Please design the plate that holds a gripper's lead screw and its motor.

Take the screw's axis on the plate's front face as datum. The screw runs in two 7000 angular contact bearings (10 × 26 × 8), one from each side, with a ground spacer ring 2 mm wide between their inner rings. Gripping pulls the screw forwards with up to 6 kN. The motor's axis is 56 mm to one side; its gearbox is Ø36 with a Ø22 pilot and four M3 threads on Ø28, comes from behind, and seats 4 mm behind the front face.

A greased gear box, 168 × 86 mm outside, bolts to the front and relies on this plate as its back wall. Its room is 162 mm wide. Frame plates, 88 mm apart, lie along the top and bottom edges. Weight counts, as it hangs at the end of a long arm. 40 a year, used outdoors.

Bearings and spacer add up to 8 + 2 + 8 = 18 mm, and that sets the thickness. The plate is 168 × 88 × 18 mm, milled from 6061 from both sides and anodised.

Each face has a Ø26 seat, 8 mm deep and 0.02 mm tight. The 2 mm web left between them, bored to Ø21, takes the screw's pull from the rear bearing. At 6 kN its root shears at 6,000 / (π × 26 × 2) = 37 MPa and bends at about 138 MPa, so this is the part's most loaded spot, at roughly half of the yield.

The motor drops into a Ø38 pocket from behind, on a 4 mm floor with a Ø22 pilot hole and four M3 holes.

On the other side a 50 × 44 mm pocket, 15 mm deep, saves nearly 90 g. It opens to the rear, and its 3 mm floor keeps the grease in. Four M5 threads near the corners hold the gear box, and M4 threads in the long edges hold the frame plates.

CAD program (CadQuery, mm):

```python
"""Front bulkhead. The origin lies on the screw's axis, 280 mm behind the plate's front face; z points forwards and x toward the motor."""

import cadquery as cq

EDGE = 0.5  # lead-in chamfer
PRESS = 0.02
CLEAR = {3: 3.4, 4: 4.5, 5: 5.5, 6: 6.6, 8: 9, 10: 11}  # clearance holes, ISO 273
FRAME = 44
BULKHEAD_FRONT = (262, 280)
BULKHEAD_Y = (78, 84)
TOOL_SCREWS = (-48, 48)
RAIL_SCREWS = (-42, 42)
GRIP_MOTOR_Y = 56
GRIP_MOTOR_FACE = 276
GEAR_CASE_SCREWS = [(x, y) for x in (-70, 70) for y in (-33, 33)]


def oblong(x0, x1, y0, y1, z0, z1, radius):
    """A block between two heights with rounded upright edges."""
    return (
        cq.Workplane("XY", origin=(x0, y0, z0))
        .box(x1 - x0, y1 - y0, z1 - z0, centered=False)
        .edges("|Z")
        .fillet(radius)
    )


def seats(d, depth, through, z0, z1):
    """A bore with its lead-in at each face, joined by a through hole."""
    r = d / 2
    return (
        cq.Workplane("XZ")
        .polyline([
            (0, z0),
            (r + EDGE, z0),
            (r, z0 + EDGE),
            (r, z0 + depth),
            (through / 2, z0 + depth),
            (through / 2, z1 - depth),
            (r, z1 - depth),
            (r, z1 - EDGE),
            (r + EDGE, z1),
            (0, z1),
        ])
        .close()
        .revolve(360, (0, 0), (0, 1))
    )


z0, z1 = BULKHEAD_FRONT
middle = (z0 + z1) / 2

plate = (
    oblong(-BULKHEAD_Y[1], BULKHEAD_Y[1], -FRAME, FRAME, z0, z1, 6)
    .cut(seats(26 - PRESS, 8, 21, z0, z1))
    .cut(
        cq.Workplane("XY", origin=(GRIP_MOTOR_Y, 0, z0))
        .circle(38 / 2)
        .extrude(GRIP_MOTOR_FACE - z0)
    )
    .copyWorkplane(cq.Workplane("XY", origin=(GRIP_MOTOR_Y, 0, z1)))
    .pushPoints([(0, 0)])
    .hole(22)
    .copyWorkplane(cq.Workplane("XY", origin=(GRIP_MOTOR_Y, 0, z1)))
    .polarArray(28 / 2, 45, 360, 4)
    .hole(CLEAR[3])
    .cut(oblong(-76, -26, -22, 22, z0, z1 - 3, 8))
    .copyWorkplane(cq.Workplane("XY", origin=(0, 0, z1)))
    .pushPoints(GEAR_CASE_SCREWS)
    .hole(5)
    .copyWorkplane(cq.Workplane("XZ", origin=(0, -FRAME, middle)))
    .pushPoints([(x, 0) for x in TOOL_SCREWS])
    .hole(4, 13)
    .copyWorkplane(cq.Workplane("ZX", origin=(0, FRAME, middle)))
    .pushPoints([(0, x) for x in RAIL_SCREWS])
    .hole(4, 13)
)

result = plate
```
